- Wheel of a compound gear in a miniature servo, 30,000 a year.
- Datum: the top of the support below, on the wheel's axis.
- Driven by a hardened steel pinion: 8 teeth, module 0.3, 20°, shifted out by half a module, thinned for backlash. Centre distance 6.3 mm, ratio 34:8.
- Sits for life on its own steel pinion, whose lower end has eight hard stubs, 1.2 mm long, 2.58 mm over their tips and 1.95 mm at the roots. They stand on the support. The wheel is pushed on from below, up to the shoulder above them.
- Room: side walls 10.9 mm apart; another wheel turns 1.6 mm above the datum, and the end of its pinion, 3.6 mm across, 1.4 mm above the datum, on the driving pinion's axis. The gear has 0.2 mm of end float.
- At stall 6 N at the teeth and 26 mN m into the pinion; 910 rpm, greased, both directions.

Acetal would be the cheap choice, but 6 N on a tooth 1 mm wide bends it with 6 / (1 × 0.3 × 0.3) = 67 MPa, about its yield. Brass C260 carries that and needs no hardening. It comes as 1 mm strip, so the wheel is blanked, reamed and hobbed.

The ratio and the pinion set 34 teeth, shifted in by half a module. The tip diameter is 10.45 mm, 0.05 mm under the full size, which keeps the tips' contact clear of the pinion's base circle. It leaves about 0.2 mm to each side wall.

One millimetre of thickness leaves 0.2 mm below the wheel and 0.2 mm above it, where its teeth pass under the next pinion's end. The end float can use up the upper gap; the teeth then slide on a flat, greased end, and spur gearing puts no thrust behind them. The 2.5 mm bore is 0.08 mm smaller than the stubs, which cut their own seats and drive the wheel without a key. Its upper edge is chamfered 0.15 mm to start them straight.

CAD program (build123d, mm):

```python
"""Second wheel. Its underside is at z = 0, which is 0.2 mm above the brief's datum."""

from math import acos, cos, degrees, radians, sin, tan
from build123d import *

MODULE = 0.3
PRESSURE_ANGLE = 20
WHEEL_TEETH = 34
SMALL_SHIFT = 0.5
TOPPING = 0.05  # off the wheel's diameter, so that its tips' contact stays clear of the driving pinion's base circle
WHEEL_TIP = MODULE * (WHEEL_TEETH + 2 - 2 * SMALL_SHIFT) - TOPPING
WHEEL_T = 1
SMALL_SEAT = 2.5
WHEEL_CHAMFER = 0.15


def polar(r, angle):
    return r * cos(radians(angle)), r * sin(radians(angle))


def up(z):
    return Plane.XY.offset(z)


def gear_outline(teeth, shift, outside, z=0, backlash=0, angle=0):
    """Involute spur teeth, one of them at angle from +x."""
    pitch, tip = MODULE * teeth / 2, outside / 2
    root, base = pitch - MODULE * (1.25 - shift), pitch * cos(radians(PRESSURE_ANGLE))
    thickness = MODULE * (radians(90) + 2 * shift * tan(radians(PRESSURE_ANGLE))) - backlash

    def involute(r):
        return tan(acos(base / r)) - acos(base / r)

    def half(r):
        return degrees(thickness / (2 * pitch) + involute(pitch) - involute(r))

    start, step = max(root, base), 360 / teeth
    flank = [(r, half(r)) for r in (start, (start + tip) / 2, tip)]
    with BuildLine() as tooth:
        for side in (-1, 1):
            ThreePointArc(*[polar(r, side * a) for r, a in flank])
            if root < base:
                Line(polar(root, side * half(base)), polar(base, side * half(base)))
        CenterArc((0, 0), tip, -half(tip), 2 * half(tip))
        CenterArc((0, 0), root, half(start), step - 2 * half(start))
    with BuildSketch(up(z)) as outline:
        make_face([edge.rotate(Axis.Z, angle + k * step) for k in range(teeth) for edge in tooth.edges()])
    return outline.sketch


thickness = WHEEL_T
bore = SMALL_SEAT

with BuildPart() as gear:
    extrude(gear_outline(WHEEL_TEETH, -SMALL_SHIFT, WHEEL_TIP), thickness)
    with Locations((0, 0, thickness)):
        CounterSinkHole(bore / 2, bore / 2 + WHEEL_CHAMFER, counter_sink_angle=90)

result = gear.part
```
